A hardened jaw, 10.9 mm wide with a 3.5 mm bore, swings up to 8° on this part once a second and must never be pinched. The outer face of the near ear is the datum: that ear is 3.5 mm thick with a 3.5 mm hole, an 11 mm slot follows, and the far ear, also 3.5 mm thick, has a 2.5 mm hole opened to 2.8 mm at the slot; an M2.5 nylon-insert nut 3.8 mm high goes on beyond it. A saw slit 0.4 mm wide runs from each ear's hole out to the ear's edge. A crash loads the jaw's pivot with up to 100 N, fitters must be able to change the jaw with hand tools, and the yearly need is 800.

To hold firmly without squeezing the jaw, the screw clamps only the far ear. Its smooth 3.47 mm shank is 14.6 mm long and ends in a shoulder on that ear's inner face. The head then stays 0.1 mm clear of the near ear, and the jaw keeps its 0.1 mm of side play.

A 2.47 mm neck passes into the far ear, followed by M2.5 thread. At 22.3 mm long, the screw stands 0.4 mm out of the nut, so the nylon is fully engaged.

It is turned from heat-treated 42CrMo4 and nickel plated. A nut torque of 0.4 N m pulls about 800 N, which puts 250 MPa on the shoulder's 3.2 mm². The crash load bends the shank to at most 100 × 14.5 / 4 / 4.1 = 88 MPa.

The 4.5 mm head has a broached socket for a 2 mm key, to hold the screw while the nut turns.

The part in build123d (millimetres):

```python
"""Pivot screw."""

from math import radians, tan
from build123d import *

LEAD_IN = 0.3
HOLDER_W = 18
JAW_SLOT_W = 11
PIVOT_D, PIVOT_PLAY, PIVOT_HEAD_GAP = 3.5, 0.03, 0.1    # a smooth shank in H7 holes
PIVOT_THREAD = 2.5
PIVOT_L = 22.3
PIVOT_NECK_L = 2                                        # plain, in the far ear
CAP_D, CAP_H = 4.5, 2.5                                 # head to ISO 4762 M2.5; the knurl is cut but drawn plain
KEY_AF, KEY_DEPTH, KEY_PLAY, DRILL_POINT = 2, 1.2, 0.04, 140     # for an ISO 2936 key
PIVOT_SHANK_L = (HOLDER_W + JAW_SLOT_W) / 2 + PIVOT_HEAD_GAP


def cap_outside():
    """Radius and height of a socket head, its bearing face at 0."""
    return [(CAP_D / 2, 0), (CAP_D / 2, CAP_H - LEAD_IN), (CAP_D / 2 - LEAD_IN, CAP_H)]


def pivot_shank():
    """Radius and height from the thread's tip up to the head."""
    thread, neck, shank = PIVOT_THREAD / 2, (PIVOT_THREAD - PIVOT_PLAY) / 2, (PIVOT_D - PIVOT_PLAY) / 2
    thread_end = -PIVOT_SHANK_L - PIVOT_NECK_L
    return [(thread - LEAD_IN, -PIVOT_L), (thread, LEAD_IN - PIVOT_L), (thread, thread_end), (neck, thread_end + LEAD_IN), (neck, -PIVOT_SHANK_L),
            (shank, -PIVOT_SHANK_L), (shank, 0)]


shank = pivot_shank()

floor = CAP_H - KEY_DEPTH - LEAD_IN
with BuildPart() as screw:
    with BuildSketch(Plane.XZ):
        Polygon((0, shank[0][1]), *shank, *cap_outside(), (KEY_AF / 2, CAP_H), (KEY_AF / 2, floor),
                (0, floor - KEY_AF / 2 / tan(radians(DRILL_POINT / 2))), align=None)
    revolve(axis=Axis.Z)
    with BuildSketch(Plane.XY.offset(CAP_H)):
        RegularPolygon((KEY_AF + KEY_PLAY) / 2, 6, major_radius=False)
    extrude(amount=-KEY_DEPTH, mode=Mode.SUBTRACT)

result = screw.part
```
